The platen of a bench printing press rides on a 40 mm square arm, and this part fixes the arm's rear end to an upright plate 160 mm wide and 102 mm high. Counted from the arm's axis, which meets the plate at mid-height, the plate has two level slots 35 mm above and below, each 132 mm long and 10 mm wide for M8 bolts with 21 mm washers, along which the arm must shift at least 30 mm to either side. Squeegee and dead weight tip the joint forward about its lower edge with 90 N m; the yearly need is 8,000, for indoor use with damp wiping.

Tipping makes the flange pivot on its lower edge, so I gave it the plate's full 102 mm height. The upper bolts then work 86 mm above that edge and pull with 90 N m / 86 mm = 1,050 N together.

They pull 15 mm above the arm's top face. If only the arm's 40 mm width resisted, 5 mm plate would bear 15.7 N m / 167 mm³ = 94 MPa there. The lower edge presses back with the same force 31 mm below the arm's bottom face, and that bends the plate more: 32.4 N m / 167 mm³ = 194 MPa on the same 40 mm, still under the 235 MPa at which S235 yields. The plate is 90 mm wide there, so the true stress is lower.

The four 9 mm holes are 70 mm apart in height, to suit the slots, and 45 mm apart across. That leaves (132 - 45 - 8) / 2 = 39.5 mm of shift each way. The washers end 4.5 mm from the arm's top and bottom faces, which leaves room for the weld.

The piece is 90 mm wide with corners of 18 mm radius. One stroke of a compound die pierces and blanks it; it is then welded to the arm and powder-coated.

The part in build123d (millimetres):

```python
"""Flange."""

from build123d import *

THICK = 5
M8_HOLE = 9
SIDES = (-1, 1)
FRONT_H = 102
FLANGE_W, FLANGE_R = 90, 18
FLANGE_BOLTS = (45, 70)  # across and high


def mirrored(half):
    return half + [(-x, y, r) for x, y, r in reversed(half)]


def oblong(width, low, high, radius):
    return mirrored([(width / 2, low, radius), (width / 2, high, radius)])


FLANGE_OUTLINE = oblong(FLANGE_W, -FRONT_H / 2, FRONT_H / 2, FLANGE_R)
FLANGE_HOLES = [(i * FLANGE_BOLTS[0] / 2, k * FLANGE_BOLTS[1] / 2) for k in (1, -1) for i in SIDES]


def outline(corners):
    with BuildSketch() as shape:
        Polygon(*[c[:2] for c in corners], align=None)
        for x, y, r in corners:
            fillet(shape.vertices().sort_by_distance((x, y, 0))[0], r)
    face = shape.face()
    return face if face.normal_at().Z > 0 else -face


corners = FLANGE_OUTLINE
thickness = THICK
holes = FLANGE_HOLES
d = M8_HOLE

with BuildPart() as plate:
    extrude(outline(corners), thickness)
    for at in holes:
        with Locations(at):
            Hole(d / 2)

result = plate.part
```
